A weighted bar steadies the upper rotor of a toy helicopter by rocking against its hub as both turn at 2,350 rpm. It pivots on a 1.0 mm steel pin, 7 mm long, that crosses a 4.5 mm ball on the hub; above and below the ball the hub is a 3.6 mm post. The tilt must end at 18° each way, free of the pin's play. Two links snap on 2.0 mm balls, level with the pin and 8.3 mm from the mast, at 132° and -48° from the bar's axis, anticlockwise from above. Another bar below can raise its tips to 20.3 mm under this pivot. The whole bar must stay within 95 mm of the mast, and the moulder makes ABS no thicker than 4.5 mm. One per toy, 500,000 a year.

Weight far out steadies best, so each end has a disc 9.4 mm across, centred 45 mm from the mast. ABS at its full 4.5 mm gives 0.3 g a disc without inserts, and one moulding makes the whole bar. Each disc pulls with 0.0003 × 246² × 0.045 = 0.8 N, which the 1.8 mm rod carries at 0.3 MPa.

At 18° a disc's lowest edge is 45 × sin 18° + 3.1 = 17 mm below the pivot, about 3 mm above the other bar. This is what limits the bar's length.

The middle is an eye 3 mm thick. Its opening is 4.76 mm along the bar, so that both ends of the rim meet the 3.6 mm post at 18°, and 4.7 mm across to clear the ball. Because the rim is the stop, play at the pin adds nothing to the tilt. The pin holes are 1.15 mm. A loop with drafted sides stands 9.2 mm above the pivot.

The part in FreeCAD (millimetres):

```python
"""Upper flybar."""

import FreeCAD as App
import Part
from FreeCAD import Vector
from math import cos, radians, sin, sqrt, tan

PLAY = 0.2  # across a moulded running fit
PHASE = 42  # a flybar leads its blades by this angle
HUB_D = 3.6
HUB_BALL = 4.5
JOURNAL_D = 1.6
JOURNAL_THROAT = 1.45
STUD_R = 8.3
STUD_ROOT = 1.9
BALL_D = 2
NECK_D = 1.2
FLYBAR_R, ROD_D, ROD_FLARE = 45, 1.8, (2.7, 2.5)  # the flare at a weight: across, long
FLYBAR_TILT = {1: 20, -1: 18}
WEIGHT_D, WEIGHT_RIM = 9.4, 3.9
WEIGHT_T = 4.5  # the thickest that ABS is moulded
EYE_LONG, EYE_WIDE, EYE_T, CHEEK_D = 11.6, 7.2, 3, 4.2
EYE_BORE = HUB_BALL + PLAY  # across the bar
LOOP_HIGH, LOOP_T = 9.2, 1.3
PIN_D = 1
PIN_PLAY = 0.15

ORIGIN = Vector(0, 0, 0)
X, Y, Z = Vector(1, 0, 0), Vector(0, 1, 0), Vector(0, 0, 1)


def polygon(points):
    """A flat face with these corners."""
    return Part.Face(Part.makePolygon(points + points[:1]))


def turned(outline):
    """A solid turned about the x axis from (x, radius) points."""
    return polygon([Vector(x, 0, r) for x, r in outline]).revolve(ORIGIN, X, 360)


def oval(long, wide, low, high):
    """An upright elliptic cylinder between two heights; long and wide are radii."""
    ellipse = Part.Ellipse(Vector(0, 0, low), long, wide)
    return Part.Face(Part.Wire(ellipse.toShape())).extrude(Vector(0, 0, high - low))


def ball_stud(angle):
    """A ball on a tapered arm that points away from the mast."""
    arm = turned([(3, 0), (STUD_R, 0), (STUD_R, NECK_D / 2), (STUD_R - 1.5, NECK_D / 2), (4.4, STUD_ROOT / 2), (3, STUD_ROOT / 2)])
    ball = Part.makeSphere(BALL_D / 2, Vector(STUD_R, 0, 0))
    return arm.fuse(ball).rotated(ORIGIN, Z, angle)


def loop_arch(grow):
    """The outline of the upper flybar's loop, across the bar: its inner edge."""
    wide, high = EYE_BORE / 2 - 0.1 + grow, LOOP_HIGH - LOOP_T + grow
    points = [(-wide, 0), (-0.88 * wide, 0.55 * high), (-0.5 * wide, 0.9 * high), (0, high), (0.5 * wide, 0.9 * high), (0.88 * wide, 0.55 * high), (wide, 0)]
    points = [Vector(-LOOP_T, y, z) for y, z in points]
    curve = Part.BSplineCurve()
    curve.interpolate(points)
    return Part.Face(Part.Wire([curve.toShape(), Part.LineSegment(points[-1], points[0]).toShape()]))


def flybar_bearing(hand):
    """Across the eye's cheeks: a hole for the upper bar's pin, or a keyhole that snaps down over the lower hub's journals."""
    reach = EYE_WIDE / 2 + PLAY
    bearing = Part.makeCylinder(((JOURNAL_D if hand > 0 else PIN_D) + PIN_PLAY) / 2, 2 * reach, Vector(0, -reach, 0), Y)
    if hand > 0:
        side = [(JOURNAL_THROAT / 2, 0), (JOURNAL_THROAT / 2, -JOURNAL_D / 2), (JOURNAL_D * 0.7, -CHEEK_D / 2)]
        outline = [(-x, z) for x, z in side] + side[::-1]
        slot = polygon([Vector(x, -reach, z) for x, z in outline]).extrude(Vector(0, 2 * reach, 0))
        bearing = bearing.fuse(slot)
    return bearing


def loop_wedge():
    """The loop's two flat sides, which lean together for draft."""
    low, high = 0.9, LOOP_HIGH + 1
    x_low, x_high = [(LOOP_T + 0.1) / 2 - z / tan(radians(89.2)) for z in (low, high)]
    outline = [(-x_low, low), (x_low, low), (x_high, high), (-x_high, high)]
    return polygon([Vector(x, -EYE_WIDE, z) for x, z in outline]).extrude(Vector(0, 2 * EYE_WIDE, 0))


def flybar_loop():
    across = Vector(2 * LOOP_T, 0, 0)
    loop = loop_arch(LOOP_T).extrude(across).cut(loop_arch(0).extrude(across))
    loop = loop.common(loop_wedge())
    # the two long outer edges
    edges = [e for e in loop.Edges if e.BoundBox.ZMax > LOOP_HIGH - LOOP_T / 2 and abs(e.CenterOfMass.x) > 0.1]
    return loop.makeFillet(0.4, edges)


def flybar_weight():
    """A domed disc with a rounded rim, centred on the origin."""
    rim = WEIGHT_D / 2 - 0.1
    fillet = 0.5
    drop = (WEIGHT_T - WEIGHT_RIM) / 2
    dome_r = (rim ** 2 + drop ** 2) / (2 * drop)
    rim_r = ((WEIGHT_RIM / 2) ** 2 + 0.1 ** 2) / (2 * 0.1)
    dome_centre = Vector(0, 0, WEIGHT_T / 2 - dome_r)
    rim_centre = Vector(WEIGHT_D / 2 - rim_r, 0, 0)

    # the fillet's circle touches the dome's and the rim's from inside
    line = rim_centre - dome_centre
    apart = line.Length
    line.normalize()
    along = ((dome_r - fillet) ** 2 - (rim_r - fillet) ** 2 + apart ** 2) / (2 * apart)
    aside = sqrt((dome_r - fillet) ** 2 - along ** 2)
    centre = dome_centre + line * along + Vector(line.z, 0, -line.x) * aside
    to_dome = (centre - dome_centre).normalize()
    to_rim = (centre - rim_centre).normalize()
    dome_end = centre + to_dome * fillet
    corner = centre + (to_dome + to_rim).normalize() * fillet
    rim_end = centre + to_rim * fillet

    top = Vector(0, 0, WEIGHT_T / 2)
    x = dome_end.x / 2
    dome_mid = Vector(x, 0, dome_centre.z + sqrt(dome_r ** 2 - x ** 2))
    upper = [top, dome_mid, dome_end, corner, rim_end]
    lower = [Vector(p.x, 0, -p.z) for p in upper]
    section = [
        Part.Arc(upper[0], upper[1], upper[2]),
        Part.Arc(upper[2], upper[3], upper[4]),
        Part.Arc(upper[4], Vector(WEIGHT_D / 2, 0, 0), lower[4]),
        Part.Arc(lower[4], lower[3], lower[2]),
        Part.Arc(lower[2], lower[1], lower[0]),
        Part.LineSegment(lower[0], upper[0]),
    ]
    return Part.Face(Part.Wire([s.toShape() for s in section])).revolve(ORIGIN, Z, 360)


hand = -1

tilt = radians(FLYBAR_TILT[hand])
flare = FLYBAR_R - WEIGHT_D / 2 + 0.3
weight = flybar_weight()

eye = oval(EYE_LONG / 2, EYE_WIDE / 2, -EYE_T / 2, EYE_T / 2)
eye = eye.makeFillet(0.4, [e for e in eye.Edges if abs(e.CenterOfMass.z) > EYE_T / 2 - 0.01])

# each cheek starts inside the bore; its seam lies within a stud's root
cheek_end = (EYE_WIDE + 0.3) / 2
cheek = Part.makeCylinder(CHEEK_D / 2, cheek_end - 1, Vector(0, 0, 1)).rotated(ORIGIN, X, 90)
eye = eye.multiFuse([cheek, cheek.rotated(ORIGIN, Z, 180)])

bore = (HUB_D + EYE_T * sin(tilt)) / 2 / cos(tilt), EYE_BORE / 2
eye = eye.cut([oval(*bore, 0, CHEEK_D), oval(*bore, -CHEEK_D, 0)])
if hand < 0:
    eye = eye.fuse(flybar_loop())
eye = eye.cut(flybar_bearing(hand))

# the rods and studs start outside the bore
rod = turned([(3.5, 0), (FLYBAR_R, 0), (flare, ROD_FLARE[0] / 2), (flare - ROD_FLARE[1], ROD_D / 2), (8, ROD_D / 2), (5.2, 1.4), (3.5, 1.1)])
parts = [rod, rod.rotated(ORIGIN, Z, 180)]
parts += [weight.translated(Vector(way * FLYBAR_R, 0, 0)) for way in (1, -1)]
parts += [ball_stud(way * 90 - hand * PHASE) for way in (1, -1)]
bar = eye.multiFuse(parts)

result = bar
Part.show(result)
```
